This piece carries a mixer's motor in its housing and sets the belt's tension. Origin: large pulley's axis, y up; z = 0 on four plastic posts, positive toward the motor.

- Posts: at x = ±78, y = −110 and −174, for 5.5 mm screws.
- Motor: 5.7 kg, shaft at y = −142, 21 mm across. Four M6 threads on a 96 mm circle; it may be turned to any angle.
- Belt: 11.7 mm wide, centred at z = −12, from the shaft to a 160 mm pulley. The motor must shift 5 mm each way, and the setting must hold against about 400 N.
- Fixed stop, facing down: x = 0, y = −242, z = −13.
- Capacitor: M8 stud at (42, −234).
- Air outlets behind you: x = ±(35 to 91), y = −208 to −252. Shield the motor from splashes there.

Stay within x = ±110. Damp air. 4,000 a year.

I use a 2.5 mm S235 plate, laser cut, with one tab bent on the brake. It is zinc plated against the damp.

Four slots, 6 mm wide, let it slide 6 mm each way on the posts. Friction on plastic posts may not hold 400 N for long, so the tab, 60 mm wide, hangs below the stop and has a 9 mm hole for an M8 jack screw. The hole is plain, so an M8 weld nut without a collar is welded over it, on the tab's upper face, before plating; a lock nut under the tab keeps the setting. The screw pushes up on the stop, and so forces the plate down and keeps the belt taut.

The motor's holes lie straight above, below and beside its shaft. Turned by 45°, the upper two screw heads would sit over the belt's strands with almost no clearance. A 30 mm hole clears the shaft.

The plate is 188 mm wide and, in the middle of its travel, reaches down to y = −252, so it covers both air outlets and stops direct splashes. At the top of its travel it leaves their lowest 6 mm open.

CAD program (CadQuery, mm):

```python
"""Motor plate. It slides in its slots; the jack screw in its tab pushes on the fixed stop and keeps the belt taut"""

import cadquery as cq

M6_HOLE = 6.6
M8_HOLE = 9
SHEET = 2.5  # also the inner radius of its bends
MOTOR_Y = -142
MOTOR_PCD = 96
PLATE_Z, PLATE_SLOTS, PLATE_TRAVEL = 32, (156, 64), 6
JACK_Z = 19
JACK_TAB_Y = -260
JACK_TAB_W = 60
OUTLET_Y = -230
OUTLET_SLOT = (10, 44)
CAPACITOR_AT = (42, -234)

PLATE_SCREWS = [(x * PLATE_SLOTS[0] / 2, MOTOR_Y + y * PLATE_SLOTS[1] / 2) for x in (1, -1) for y in (1, -1)]
MOTOR_SCREWS = [(x * MOTOR_PCD / 2, MOTOR_Y + y * MOTOR_PCD / 2) for x, y in ((1, 0), (0, 1), (-1, 0), (0, -1))]  # clear of the belt

edge = OUTLET_Y - OUTLET_SLOT[1] / 2
top = MOTOR_Y + 58
plate = (
    cq.Workplane("XY")
    .moveTo(0, (top + edge) / 2)
    .rect(2 * 94, top - edge)
    .extrude(SHEET)
    .edges("|Z")
    .fillet(8)
)
plate = (
    plate.pushPoints(PLATE_SCREWS)
    .slot2D(2 * PLATE_TRAVEL + 6, 6, 90)
    .pushPoints(MOTOR_SCREWS)
    .circle(M6_HOLE / 2)
    .pushPoints([(0, MOTOR_Y)])
    .circle(15)
    .pushPoints([CAPACITOR_AT])
    .circle(M8_HOLE / 2)
    .cutBlind(SHEET)
)

tab_end = JACK_Z - PLATE_Z - 12
tab = (
    cq.Workplane("YZ")
    .moveTo(edge, 0)
    .lineTo(JACK_TAB_Y + SHEET, 0)
    .tangentArcPoint((JACK_TAB_Y, -SHEET), relative=False)
    .lineTo(JACK_TAB_Y, tab_end)
    .lineTo(JACK_TAB_Y - SHEET, tab_end)
    .lineTo(JACK_TAB_Y - SHEET, -SHEET)
    .tangentArcPoint((JACK_TAB_Y + SHEET, SHEET), relative=False)
    .lineTo(edge, SHEET)
    .close()
    .extrude(JACK_TAB_W / 2, both=True)
)
jack_hole = (
    cq.Workplane("XZ", origin=(0, JACK_TAB_Y, JACK_Z - PLATE_Z))
    .circle(M8_HOLE / 2)
    .extrude(2 * SHEET, both=True)
)

result = plate.union(tab).cut(jack_hole)
```
